- Sits on a robot's elbow shaft between forearm and levelling plate. One locknut at the shaft's end must preload both pairs of taper bearings through it.
- Datum: z from the arm's middle plane.
- Shaft: 50 mm to z = 100, then 40 mm.
- Inner rings end at z = 37 (forearm, 50 bore) and z = 119 (plate, 40 bore).
- Lower arm's fork: 60 mm bore from z = 52 to 85. The shaft is carried there through this part, with up to 17 kN radially. An M12 set screw in the fork, at z = 68, bears on this part and takes up its last play; it is tightened after the locknut.
- Lip seals run on it: 60 x 80 at z = 39 to 47, 50 x 68 at z = 109 to 117.
- The plate's hub, 104 mm across, begins at z = 108 and turns against it.
- Grit and dust; 200 a year.

The preload has to cross the fork without being caught by it, so this is a sliding sleeve 82 mm long that touches only the two inner rings end-on. It is turned from C45 bar.

It is 59.98 mm outside in the fork and 50.02 mm inside on the shaft. Both fits are ground, with 0.02 mm of play. In the fork the pressure is 17,000 / (60 x 33) = 8.6 MPa, which is low. The same outside diameter serves the forearm's seal.

The bore narrows to 41 mm at z = 102, 2 mm past the shaft's own step. If the two steps met, the nut would press on the shaft instead of the forearm's bearings.

Between fork and plate a collar of 100 mm leaves a 2 mm gap on each side. It shields the plate's seal, which runs on a 50 mm nose beyond it. Both bores are turned in one chucking, so they share one axis.

Both seals run in grit. In soft C45, of about 200 HB, the lips would wear grooves and let dust through; such a track needs 55 HRC. So both tracks, z = 38 to 48 and z = 108 to 118, are induction hardened to at least 55 HRC, 1 mm deep, and then ground without spiral marks. The walls there are only 5 and 4.5 mm thick, and hardening can move them by more than the fits' play. The 50.02 mm bore is therefore ground after it, and the tracks, the fork's fit and both end faces are ground true to that bore.

The part in CadQuery (millimetres):

```python
"""Elbow spacer. Passes the locknut's preload from the elbow plate's bearings to the forearm's."""

import cadquery as cq

CLOSE = 0.02  # play of a ground sliding fit
PLATE_OUT = 146
FORK_OUT = 85
ELBOW_D = 60
HUB_HALF = 48
ELBOW_BEARING = (50, 80, 20)
PLATE_BACK_BEARING = (40, 68, 19)
SEAL_ROOM = 11  # from a hub's face to the back of the bearing's cone; the seal's lip looks outward, so that dust stays out and old grease purges past it
PLATE_HUB_BACK = -38
PLATE_SEAL = (50, 68, 8)
SPACER_D, ELBOW_STEP = 100, 100  # the elbow shaft keeps its full size to this far out

start, collar, nose = HUB_HALF - SEAL_ROOM, FORK_OUT + 2, PLATE_OUT + PLATE_HUB_BACK - 2
end = nose + 2 + SEAL_ROOM
# Both seal tracks, z = 38 to 48 and 108 to 118, are induction hardened to at least 55 HRC, 1 deep; fits, tracks and end faces are ground after that
spacer = (
    cq.Workplane("XY", origin=(0, 0, start))
    .circle((ELBOW_D - CLOSE) / 2)
    .extrude(collar - start)
    .faces("<Z")
    .chamfer(1)
    .faces(">Z")
    .workplane()
    .circle(SPACER_D / 2)
    .extrude(nose - collar)
    .edges(cq.selectors.RadiusNthSelector(-1))
    .chamfer(1)
    .faces(">Z")
    .workplane()
    .circle(PLATE_SEAL[0] / 2)
    .extrude(end - nose)
    .faces(">Z")
    .chamfer(1)
)
spacer = (
    spacer.faces("<Z")
    .workplane()
    .cboreHole(PLATE_BACK_BEARING[0] + 1, ELBOW_BEARING[0] + CLOSE, ELBOW_STEP + 2 - start)
    .faces("<Z")
    .edges(cq.selectors.RadiusNthSelector(0))
    .chamfer(0.5)
)

result = spacer
```
